- Guards the outlet of a propeller pump in a pool robot.
- The 5.6 mm child's finger of IEC 61032 must not pass; the propeller ends 25 mm inside the outlet.
- Fits the end of a round tube, 73 mm outside. The bore is 68.4 mm at the mouth and 68.0 mm at 12 mm depth.
- The tube has two windows, opposite each other, 7.8 mm wide, from 5.7 to 10.3 mm deep.
- At least 14 m³ of water an hour passes, and the pump gives only about 0.02 bar.
- Goes in from outside, last, and stays in without screws.
- Under water, and in the sun between uses.
- 20,000 a year.

Safety sets the slots and the weak pump sets the bars. Nine parallel bars, 1.9 mm thick at the outer face, stand at 7 mm pitch and leave slots of 5.1 mm. Two cross bars stiffen them. About 2,150 mm² stays open, so 14 m³/h leaves at 1.8 m/s. That speed costs about 1.6 kPa, which is most of what the pump has; thicker bars would be felt.

The grille is moulded in UV-stabilised PP, which bends without cracking when it snaps in. Plain PP would turn brittle in the sun, and the guard could break out. Its ring enters the tube by 12 mm with 0.1 mm of play in radius. Two barbs, 7 mm wide, stand 0.8 mm beyond the bore and spring into the windows. A lip 1.6 mm thick, as wide as the tube, stops it at the right depth. The lip is notched above each barb, so the mould can reach the barb's back without a slide.

CAD program (build123d, mm):

```python
"""Outlet grille. Its slots stop the 5.6 child's finger of IEC 61032. Its ring gives at the two barbs.

z runs outward along the tube's axis; the tube's mouth is at z = 105."""

import math
from build123d import *

DRAFT = 1
OUTLET_R = 36.5
OUTLET_END = 105
GRILLE_L, GRILLE_CATCH, GRILLE_BARB, GRILLE_LIP, GRILLE_PITCH, GRILLE_BAR = 12, 99, 7, 1.6, 7, 1.9
UP = (0, 0, 1)


def tan(degrees):
    return math.tan(math.radians(degrees))


def closed(*runs):
    """A wire of the given edges and corner points, joined by straight lines."""
    ends = [(r @ 0, r @ 1) if isinstance(r, Edge) else (Vector(r), Vector(r)) for r in runs]
    edges = []
    for run, (_, end), (start, _) in zip(runs, ends, ends[1:] + ends[:1]):
        edges += [run] if isinstance(run, Edge) else []
        edges += [Edge.make_line(end, start)] if (end - start).length > 1e-6 else []
    return Wire(edges)


def block(x0, x1, y0, y1, z0, z1):
    return Solid.make_box(abs(x1 - x0), abs(y1 - y0), abs(z1 - z0), Plane((min(x0, x1), min(y0, y1), min(z0, z1))))


def peg(d, start, way, length, draft=0):
    """A round boss, pin or hole that narrows by its draft from start."""
    plane = Plane(start, z_dir=way)
    return Solid.make_cone(d / 2, d / 2 - length * tan(draft), length, plane) if draft else Solid.make_cylinder(d / 2, length, plane)


def pad(x0, x1, y0, y1, z0, z1, draft=DRAFT, r=0, at=Plane.XY):
    """A rectangle with corners r at z0, which narrows by its draft toward z1."""
    with BuildPart() as part:
        for z, less in ((z0, 0), (z1, abs(z1 - z0) * tan(draft))):
            with BuildSketch(at.offset(z)), Locations(((x0 + x1) / 2, (y0 + y1) / 2)):
                size = abs(x1 - x0) - 2 * less, abs(y1 - y0) - 2 * less
                RectangleRounded(*size, r - less) if r else Rectangle(*size)
        loft(ruled=True)
    return part.part.solid()


def turned(*points, at=Plane.XY):
    """A section (r, z) turned about the plane's axis."""
    return at * Solid.revolve(Face(closed(*[Edge.make_spline([Vector(r, 0, z) for r, z in p]) if isinstance(p, list) else (p[0], 0, p[1]) for p in points])), 360, Axis.Z)


def common(first, *others):
    for other in others:
        first = Compound(first.intersect(other).solids())
    return first


def outlet_bore(s):
    return OUTLET_R - 3.3 + s * tan(0.5) + max(s - OUTLET_END + GRILLE_L, 0) * tan(0.5)


s0, s1, half = OUTLET_END - GRILLE_L, OUTLET_END + GRILLE_LIP, GRILLE_BARB / 2
r0, r1, barb = outlet_bore(s0) - 0.1, outlet_bore(OUTLET_END) - 0.1, outlet_bore(GRILLE_CATCH) + 0.8
at_barbs, bar = block(-half, half, -50, 50, s0, s1), GRILLE_BAR / 2
with BuildPart() as grille:
    add([pad(-40, 40, k * GRILLE_PITCH - bar, k * GRILLE_PITCH + bar, s1, s0, 0.5) for k in range(-4, 5)] + [pad(x - bar, x + bar, -40, 40, s1, s0, 0.5) for x in (-11, 11)])
    add(peg(2 * r0 - 2, (0, 0, s0), UP, s1 - s0), mode=Mode.INTERSECT)
    add(turned((r0 - 1.8, s0), (r0 - 0.5, s0), (r0, s0 + 1), (r1, OUTLET_END), (OUTLET_R, OUTLET_END), (OUTLET_R, s1), (r0 - 2.1, s1)))
    add(common(turned((r0 - 1, GRILLE_CATCH - 4), (barb, GRILLE_CATCH - 0.6), (barb, GRILLE_CATCH), (r0 - 1, GRILLE_CATCH)), at_barbs))
    add(common(turned((r0, GRILLE_CATCH), (50, GRILLE_CATCH), (50, s1), (r0 - 0.1, s1)), at_barbs), mode=Mode.SUBTRACT)

result = grille.part
```
